A robot's floating bumper skirt is made of two end pieces and two side doors. This part joins an end piece to a door from behind. The door comes off whenever a wheel is changed; the splice should then stay on the end piece.

- Both walls are ABS, 3 mm thick, flush, and meet at a vertical joint with a gap of about 0.4 mm. They can be drilled to suit.
- Datum: the walls' lower edge. Their inner face is flat up to 55 mm; above that it curves inward.
- Only the outside can be reached with a tool once the skirt is on the robot.
- The bumper passes up to 60 N through a joint, and knocks.
- Dry or damp floors, 400 pieces a year.

The door must come off from outside again and again, so the threads belong in metal. I use a flat plate of 5052 aluminium, laser cut and tapped M4.

At 3.04 mm it gives more than four turns of thread, ample for 60 N shared by two screws on each side. The plate is 48 mm long and 36 mm high, which fits within the 55 mm flat with room above and below.

Four threads lie 24 mm apart across the joint and 18 mm apart in height. Each wall thus gets two screws, 12 mm from the joint, and can't pivot. When the door's two come out, the other two still hold the splice. Corners of 4 mm radius and tumbled edges spare hands and leads behind the skirt.

The part in CadQuery (millimetres):

```python
"""Skirt splice. The origin is the plate's middle, on the walls' inner face and 33 mm above their lower edge; x runs across the joint, y in height, z inward."""

import cadquery as cq

PLATE = 3.04
SPLICE_L = 48
SPLICE_H = 36
SPLICE_HOLES = (24, 18)

splice = (
    cq.Workplane("XY")
    .box(SPLICE_L, SPLICE_H, PLATE, centered=(True, True, False))
    .edges("|Z")
    .fillet(4)
    .faces(">Z")
    .workplane(origin=(0, 0, PLATE))
    .rarray(*SPLICE_HOLES, 2, 2)
    .hole(4)
)

result = splice
```
